A robot carriage rides on flanged rail blocks, and this plate joins one block to the carriage's welded frame. From the plate's centre, the frame's side bar stands 80 mm away in x and its cross bar 70 mm away in y; the other two sides are free. Both bars end 5 mm above the block's seat, and the deck's underside is 115 mm above it. The block is 140 mm wide in x and takes four M12 screws at 116 mm in x by 95 mm in y. Expect up to 30 kN down and 15 kN up with the arm stretched out. All the carriage's block seats must lie in one plane after welding. Yearly need: 800.

Flatness decides how this plate is made. Welding will move it, so it starts as a sawn piece of S355 flat bar, 160 by 140 by 40 mm, that fills the corner and is welded to both bars. Only then is 5 mm milled off its underside, together with the other seats, and the holes tapped.

That leaves 35 mm. Of that, 30 mm lies against the bars. If the side bar's joint alone carried 30 kN at 80 mm, its 140 by 30 mm section would see 2.4 kN m, or 114 MPa. The four M12 threads go right through, so the screws have plenty of grip and the tap has no blind floor. The seat stands 5 mm proud of the bars, which keeps cutter and block clear of them.

CAD program (CadQuery, mm):

```python
"""Runner plate. z = 0 is the underside of the sawn piece, in the middle; the block's seat is milled at z = 5 and looks down."""

import cadquery as cq

RUNNER_PLATE = (160, 140, 40)
RUNNER_SCREWS = (116, 95)
FACING = 5

plate = (
    cq.Workplane("XY", origin=(0, 0, FACING))
    .box(*RUNNER_PLATE[:2], RUNNER_PLATE[2] - FACING, centered=(True, True, False))
    .faces(">Z")
    .workplane()
    .rarray(*RUNNER_SCREWS, 2, 2)
    .hole(12)  # M12, tapped through
)

result = plate
```
